Three equal posts hold everything that stands above a float's pump. Design the post.

Datum: the flat top of the hull's bottom cap, z = 0.
- Cap: aluminium, M4 threads 9.5 mm deep, on a 54.5 mm radius.
- Reservoir: its flange rests on the posts at z = 245, through metal sleeves with a 4.2 mm bore. An M4 stud comes down through each sleeve and reaches 8 mm below that height. It is tightened to 0.8 N m, about 1000 N.
- Room: the hull's bore is 120 mm, and from z = 171 upward the reservoir's body is 98 mm across, on the same centre.

The three share about 8 kg, upright, in dry gas. A fitter must be able to hold the post while the next stud is tightened, with the reservoir in place. We use 120 a year.

The weight is small: 8 kg on three posts is 26 N each. A 6 mm rod of 6061-T6, 245 mm long, buckles at about π² x 69,000 x 63.6 / 245² = 720 N, and it clears the reservoir's body and the hull's bore by 2.5 mm each.

It is turned from bar with an 8 mm M4 stud below and an M4 thread 9.5 mm deep above, so each end joins without a nut. Behind the stud's thread a neck, 3.1 mm across and 1.6 mm long, lets the shoulder sit flat on the cap. This is the weakest section: 1000 N / 7.55 mm² = 132 MPa, of the alloy's 275.

Two flats, 5 mm apart and 12 mm long, take a spanner. They lie at z = 150 to 162, so the spanner grips solid metal and remains 9 mm below the reservoir's body. Just under the tapped hole they would stand beside that body, which is 54.5 - 49 = 5.5 mm from the post's axis, and the thread decides which way they face. Where a flat faces the body, a common 5 mm spanner, its head about 13 mm wide, needs 6.5 mm and is kept out by about 1 mm. Below the body it goes on whichever way they face. So near the middle of the post, the flats take about 3% off the buckling load, which leaves 700 N.

The model, in FreeCAD:

```python
"""Engine rod."""

import math
import FreeCAD as App
import Part
from FreeCAD import Vector

FRAME_SEAT = 33
FLANGE_T = 14
GUARD_L = 330
Z_LOW = GUARD_L + FLANGE_T  # shoulder of the bottom cap
CUP_H = 82
CUP_FLANGE_T = 7
Z_CUP = 548
Z_RIM = Z_CUP + CUP_H
ROD_D = 6
ROD_M = 4
ROD_FLATS = 5
ROD_THREAD_L = 8
ROD_FLAT_L = 12
ROD_FLAT_DROP = 89  # from the top to the middle of the flats, which a spanner must reach below the reservoir's body
SLEEVE_FLANGE_T = 1
Z_FRAME = Z_LOW + FRAME_SEAT
ENGINE_ROD = (Z_RIM - CUP_FLANGE_T - SLEEVE_FLANGE_T - Z_FRAME, ROD_THREAD_L)
PITCH = {3: 0.5, 4: 0.7, 5: 0.8, 6: 1}  # ISO 261, coarse


def half_section(corners):
    """Half the section of a round piece. A corner is (r, z), or (r, z, chamfer)."""
    points = []
    for i, (r, z, *size) in enumerate(corners):
        corner = Vector(r, 0, z)
        if size:
            for c in (corners[i - 1], corners[(i + 1) % len(corners)]):
                along = (Vector(c[0], 0, c[1]) - corner).normalize()
                points.append(corner + along * size[0])
        else:
            points.append(corner)
    return Part.Face(Part.makePolygon(points + [points[0]]))


def hole(*steps, point):
    """The room of a stepped hole that runs down from z = 0; steps are (diameter, depth), point is the drill's angle."""
    corners, top = [(0, 0)], 0
    for d, depth in steps:
        corners, top = corners + [(d / 2, top), (d / 2, -depth)], -depth
    tip = steps[-1][0] / 2 / math.tan(math.radians(point / 2))
    return half_section(corners + [(0, top - tip)]).revolve(Vector(0, 0, 0), Vector(0, 0, 1), 360)


def tapped(m, depth):
    """A blind coarse thread, drilled two pitches deeper."""
    return hole((m, depth), (m - PITCH[m], depth + 2 * PITCH[m]), point=140)


ROD_NECK_D, ROD_NECK_L, ROD_TAP_L = 3.1, 1.6, 9.5


def rod_outline(length, stud_length):
    return [(0, -stud_length), (ROD_M / 2, -stud_length, 0.5), (ROD_M / 2, -ROD_NECK_L), (ROD_NECK_D / 2, -ROD_NECK_L), (ROD_NECK_D / 2, 0), (ROD_D / 2, 0, 0.2), (ROD_D / 2, length, 0.2), (0, length)]


def rod(length, stud_length):
    """A frame rod with a stud below, a tapped hole above and spanner flats."""
    piece = half_section(rod_outline(length, stud_length)).revolve(Vector(0, 0, 0), Vector(0, 0, 1), 360)
    piece = piece.cut(tapped(ROD_M, ROD_TAP_L).translated(Vector(0, 0, length)))
    for side in (-1, 1):
        corner = Vector(side * (ROD_FLATS / 2 + 1) - 1, -ROD_D / 2, length - ROD_FLAT_DROP - ROD_FLAT_L / 2)
        piece = piece.cut(Part.makeBox(2, ROD_D, ROD_FLAT_L, corner))
    return piece.removeSplitter()


result = rod(*ENGINE_ROD)
Part.show(result)
```
